This shaft lies across a circuit breaker's cradle and moves both sides of the breaker together. A pinion in the middle turns it 72° by hand; an arm near each end pushes the breaker. Torque is 50 Nm at most: 3.3 kN of rack thrust at 15 mm radius. If one side jams, its arm takes all of it.

Along the shaft, x from the middle:

- Bushes: 12 mm bore, x = ±159 to ±166.5.
- Pinion ±28, arms ±149 to ±154, two index plates 87 to 101, pointer fork −59. Their bores are hexagons, 14 mm across flats; their angles must hold. The arms, index plates and fork are welded to the shaft; a set screw holds the pinion.
- Lock slide between the index plates, x = 94: its slot, 16.4 mm wide, passes round the shaft.
- A stored crank, 14 mm round, lies across the shaft at x = −94, its axis 13.9 mm above the shaft's.

Indoors, −5 to 40 °C; 3,000 a year.

Six pieces must turn with this shaft at fixed angles. Hexagon bar, 14 mm across flats, drives them all without keyways, and one bar sets every angle. Its corners measure 16.2 mm, so it still turns inside the lock slide's 16.4 mm slot.

The bar is tempered 42CrMo4. This steel hardens and can crack beside a weld, so the bar must be preheated to about 300 °C before the arms, index plates and fork are welded on, and must cool slowly afterwards. Only the ends and one neck are turned. The journals are 11.92 mm, for 0.08 mm of clearance in the bushes. Their shoulders stand at x = ±158.86 and leave 0.14 mm of end play at each bush.

The neck, 13 mm in diameter from x = −100 to −88, makes room for the stored crank. The crank's underside is 6.9 mm from the shaft's axis, while the hexagon's corners reach 8.1 mm and would strike it. The neck clears it by 0.4 mm.

The torque's weakest section is the neck: 16 × 50,000 / (π × 13³) = 116 MPa with all 50 Nm on the left arm.

CAD program (OpenSCAD, mm):

```openscad
// Cross shaft.

$fn = 96;

PLATE5 = 4.76;
SIDE_X = 165;
STORE_X = -94;
CARRIAGE_X = 153.6;
CROSS_HEX = 14;

shoulder = CARRIAGE_X + PLATE5 + 0.5;
end_x = SIDE_X + 3;
end_r = 11.92 / 2;
neck_r = 13 / 2;
round_r = 17 / 2;  // outside the hexagon's corners
edge = 0.8;
eps = 0.01;

module hexagon(across) {
    circle(d = across / cos(30), $fn = 6);
}

// The stepped round along x, with both ends chamfered.
module turned() {
    rotate([0, 90, 0])
        rotate_extrude()
            polygon([
                [0, -end_x],
                [end_r - edge, -end_x],
                [end_r, -end_x + edge],
                [end_r, -shoulder],
                [round_r, -shoulder],
                [round_r, STORE_X - 6],
                [neck_r, STORE_X - 6],  // the neck clears the stored crank
                [neck_r, STORE_X + 6],
                [round_r, STORE_X + 6],
                [round_r, shoulder],
                [end_r, shoulder],
                [end_r, end_x - edge],
                [end_r - edge, end_x],
                [0, end_x]
            ]);
}

intersection() {
    turned();
    rotate([90, 0, 90])
        linear_extrude(height = 2 * (end_x + eps), center = true)
            hexagon(CROSS_HEX);
}
```
